The air lever of a wood stove ends in bare steel, too hot to hold. It needs a handle that people can slide left and right with bare fingers.

Datum: the lever's tip and mid-thickness.

- Lever: flat steel, 22 mm wide and 4.76 mm thick, with a square end.
- An M4 thread passes through it 12.5 mm behind the tip. The screw is an M4 × 10 countersunk one and must not show from above.
- A fixed plate in front of the stove stands at least 40 mm behind the tip, measured along the lever, at the ends of the swing.
- Moving the lever takes about 5 N.
- 1,000 a year, in black.
- The grip goes on last, from the front, and must come off for repairs.

Wood conducts little heat, so the grip is beech, routed from both faces and lacquered black. It is a block of 29 × 36 × 20 mm with all edges rounded to 4 mm, big enough for finger and thumb at a push of 5 N.

It slides over the lever by a slit 5 mm high and 25 mm deep, which leaves 5.5 mm of wood above and 9.5 mm below. The slit runs right across the width, so a cutter can pass straight through. The block is 3.5 mm wider than the lever on each side, which keeps fingers off the steel's edges.

The screw enters from below in a countersunk hole that stops at the slit's mid-height, so the top stays unbroken. With its head 4 mm deep, the screw's end lies 2 mm above the lever's centre. That gives 4.4 mm of thread and keeps the point inside the steel.

A flush head would burn a finger: it is bare steel, screwed into the hot lever, in the middle of the underside. So the head sits 4 mm deep in a 9 mm bore, and the block has 4 mm more wood below the slit than above it. The same screw reaches just as far into the lever as it would from a flush seat in a block 16 mm high.

The part in FreeCAD (millimetres):

```python
"""Air grip. The origin is the block's centre in plan, at the lever's mid-thickness.

The lever's tip lies at y = -6.5, and the lever runs back from there along +y.
"""

import FreeCAD as App
import Part
from FreeCAD import Vector

CLEAR = {3: 3.4, 4: 4.5, 5: 5.5, 6: 6.6}
KNOB = (29, 36, 20)
KNOB_R = 4
KNOB_SLOT, KNOB_SCREW, KNOB_KERF, KNOB_HOLE = 25, 6, 5, 8
KNOB_SINK = 4  # keeps fingers off the screw's hot head; the block is deeper below by as much

width, length, height = KNOB
bottom = -(height + KNOB_SINK) / 2
slot = Part.makeBox(
    2 * width,
    2 * KNOB_SLOT,
    KNOB_KERF,
    Vector(-width, length / 2 - KNOB_SLOT, -KNOB_KERF / 2),
)
block = Part.makeBox(width, length, height, Vector(-width / 2, -length / 2, bottom))
grip = block.makeFillet(KNOB_R, block.Edges).cut(slot)

# Sunk screw hole from below, with a 90 degree countersink
seat = Vector(0, KNOB_SCREW, bottom + KNOB_SINK)
grip = grip.cut(Part.makeCylinder(9 / 2, KNOB_SINK, Vector(0, KNOB_SCREW, bottom)))
grip = grip.cut(Part.makeCone(9 / 2, 0, 9 / 2, seat))
grip = grip.cut(Part.makeCylinder(CLEAR[4] / 2, KNOB_HOLE, seat))

result = grip.removeSplitter()
Part.show(result)
```
